Background: where a robot forearm ends below the wrist, a cap closes the rear half of its top. A lever on the hand dips into it there, and no finger may be caught.

Requirements, from the forearm's axis, z = 0 on the deck below and y to the rear:
- M3 threads in the deck at (±15, 31).
- Flush with an 80 mm square forearm, corners R10. It also keeps the upper edge of a sheet cover, 77.8 square outside, that ends at z = -0.5.
- Wrist cheeks fill y = ±15 at both sides, out to x = ±40.
- A tube bridge reaches z = 34 within y = ±14. Sixteen tubes rise to it from y = 22, |x| < 20.
- The lever is a sector of 21 mm radius about the wrist's axis (z = 50), at x = 21 to 31.5. Its end edge swings up to z = 40.2.
- The hand's back edge comes down to z = 42 near y = 20.
- 200 a year.

The lever's end edge decides the shape. If it rose out of the cap, it would close on a finger on its way back. The cap's top lies at z = 36, so a lip goes on to 40.5, just above the edge's highest place and 1.5 mm under the hand. Its inner face at y = 19.6 leaves 0.8 mm to the sector. It spans x = 19 to 33.5, wider than the lever on both sides.

The lip keeps fingers from the lever alone. Beside it, the hand's back edge stands some 21 mm above the cap's top when the wrist is straight, and comes down to 6 mm as the hand bends back: a finger put in there is caught. A higher lip would stand in the hand's way, so a rubber bellows from cap to palm, outside the lip and across the whole back, is to close this gap, which opens to 38 mm when the hand bends forward. A plain sleeve of that length would hang slack at 21 mm and go in with the finger, so the bellows' folds must be stiff enough to hold a finger off. That is still to be tried, over the wrist's whole travel. Until a bellows has held, the need isn't met, and the wrist mustn't run within reach of anyone's fingers.

The cap holds the bellows' lower hem: nine holes of 2 mm, 8 mm apart at z = 32.5, take its barbed pegs. They lie above the screws' wells, and the hem is buttoned on after the screws. From this row to the hand's back edge it is 11 mm with the hand bent back, and 42 mm with it bent forward. The bellows, and a seat for its upper hem, are asked of the palm's designer. Five outward folds, 5 mm deep in 0.8 mm rubber, are the size to try first: they pack into 8 mm and reach 50 mm. The ends must turn in to the cheeks, or a finger gets in from the side.

A hollow shape with a lip, wells and a rim would need a costly mould for 200 a year. Sintered PA12 needs none, and 1.6 mm walls, 1.4 mm at the foot of the slope, are enough for a cover.

The band stands upright to z = 8, and then the back slopes in to y = 23. A rim 0.8 mm thick reaches down to z = -2, 1.5 mm over the sheet cover. Two wells of 7.5 mm take the screw heads, on 5.5 mm of solid nylon. The cap ends 0.25 mm from the cheeks.

CAD program (build123d, mm):

```python
"""Rear cap half. The deck's top, z = 0 in the brief, lies at z = 246 here."""

from types import SimpleNamespace as Sizes
from build123d import *

CORNER = 2.1  # inside corners of the wrist's opening
CLEAR = {1.6: 1.9, 2: 2.4, 2.5: 2.9, 3: 3.4, 4: 4.5}  # clearance holes
ARM_W, ARM_R = 80, 10  # section of the forearm
RIM_T, RIM_H = 0.8, 2  # rim that keeps the sheet cover
CAP_Z0, CAP_Z1, CAP_Z2 = 244, 254, 282  # foot of the band, foot and top of the slope
CAP_TOP_D, CAP_TOP_R, CAP_BLEND = 46, 4, 1.2  # the corners sharpen toward the top
CAP_WALL = 1.6
CAP_SCREW_X, CAP_SCREW_Y, CAP_RECESS_D = 15, 31, 7.5
CAP_SEAT_Z = 251.5
CHEEK_W = 30
LUG_X1 = 31.5
SECTOR = Sizes(r=21, x=21, y=8.5, root_r=6.1, top=7.2, end=-70, slot_floor=7, slot_angle=-42, room=0.5)
CAP_LIP = Sizes(x=(19, 33.5), y=19.6, t=1.2, z=286.5)  # closes on the sector
BELLOWS = Sizes(hole=2, count=9, pitch=8, z=278.5)  # holes for the barbed pegs of its lower hem
LID_GAP = 0.25
UP = (Align.CENTER, Align.CENTER, Align.MIN)
Z = Vector(0, 0, 1)


def side_view(x=0.0):
    """Sketch in (y, z), extrude toward +x."""
    return Plane.YZ.offset(x)


def span(u0, u1, v0, v1, r=0.0, mode=Mode.ADD):
    """A rectangle between limits, in the open sketch."""
    with Locations(((u0 + u1) / 2, (v0 + v1) / 2)):
        if r:
            RectangleRounded(abs(u1 - u0), abs(v1 - v0), r, mode=mode)
        else:
            Rectangle(abs(u1 - u0), abs(v1 - v0), mode=mode)


def outline(points, mode=Mode.ADD):
    """A polygon in the open sketch."""
    area = sum(a[0] * b[1] - a[1] * b[0] for a, b in zip(points, points[1:] + points[:1]))
    Polygon(*(points if area > 0 else points[::-1]), align=None, mode=mode)


def hole(at, along, d, depth, mouth=0.0):
    """A flat-bottomed hole, with a 90 degree mouth of that diameter."""
    with Locations(Plane(origin=at, z_dir=along)):
        Cylinder(d / 2, depth, align=UP, mode=Mode.SUBTRACT)
        if mouth:
            Cone(mouth / 2, d / 2, (mouth - d) / 2, align=UP, mode=Mode.SUBTRACT)


CAP_SCREWS = [(sx * CAP_SCREW_X, sy * CAP_SCREW_Y) for sy in (-1, 1) for sx in (-1, 1)]


def make_cap_half():
    def layer(z, depth, inset, r=ARM_R):
        with BuildSketch(Plane.XY.offset(z)) as section:
            RectangleRounded(ARM_W - 2 * inset, depth - 2 * inset, r - inset)
        return section.sketch
    seat = CAP_Z0 + RIM_H
    with BuildPart() as skin:
        loft([layer(CAP_Z0, ARM_W, 0), layer(CAP_Z1, ARM_W, 0), layer(CAP_Z2, CAP_TOP_D, 0, CAP_TOP_R)], ruled=True)
        fillet(skin.faces().sort_by(Axis.Z)[-1].edges(), CAP_BLEND)
    with BuildPart() as cap:
        add(skin.part)
        loft([layer(CAP_Z0, ARM_W, CAP_WALL), layer(CAP_Z1, ARM_W, CAP_WALL), layer(CAP_Z2 - 1.6, CAP_TOP_D + 1, CAP_WALL, CAP_TOP_R)], ruled=True, mode=Mode.SUBTRACT)
        extrude(layer(CAP_Z0, ARM_W, RIM_T), RIM_H, mode=Mode.SUBTRACT)
        with Locations(*[(x, y, seat) for x, y in CAP_SCREWS[:2]]):  # screw wells
            Cylinder(CAP_RECESS_D / 2 + 1.5, CAP_Z2 - seat, align=UP)
        add(skin.part, mode=Mode.INTERSECT)
        for x, y in CAP_SCREWS[:2]:
            hole((x, y, CAP_SEAT_Z), Z, CAP_RECESS_D, CAP_Z2 - CAP_SEAT_Z)
            hole((x, y, seat), Z, CLEAR[3], CAP_SEAT_Z - seat)
        with BuildSketch(Plane.XY.offset(CAP_Z0)):  # it ends at the cheeks, and leaves the wrist open
            span(-ARM_W, ARM_W, -CHEEK_W / 2 - LID_GAP, ARM_W)
            span(-26, 26, -19, 0, CORNER)
        extrude(amount=CAP_Z2 - CAP_Z0, mode=Mode.SUBTRACT)
    return cap.part


lip = CAP_LIP
with BuildPart() as cap:
    mirror(make_cap_half(), Plane.XZ)
    with BuildSketch(side_view(lip.x[0])):
        outline([(lip.y, CAP_Z2 - CAP_BLEND), (CAP_TOP_D / 2 + CAP_BLEND / 2, CAP_Z2 - CAP_BLEND), (lip.y + lip.t, lip.z), (lip.y, lip.z)])
    extrude(amount=lip.x[1] - lip.x[0])
    with BuildSketch(Plane.XY.offset(CAP_Z2)):  # way for the lever's sector
        span(lip.x[0], LUG_X1 + SECTOR.room, 0, lip.y)
    extrude(amount=-2 * CAP_WALL, mode=Mode.SUBTRACT)
    for k in range(BELLOWS.count):  # level through the slope, above the screw wells
        x = (k - (BELLOWS.count - 1) / 2) * BELLOWS.pitch
        hole((x, ARM_W / 2, BELLOWS.z), (0, -1, 0), BELLOWS.hole, (ARM_W - CAP_TOP_D) / 2 + 2 * CAP_WALL)

result = cap.part
```
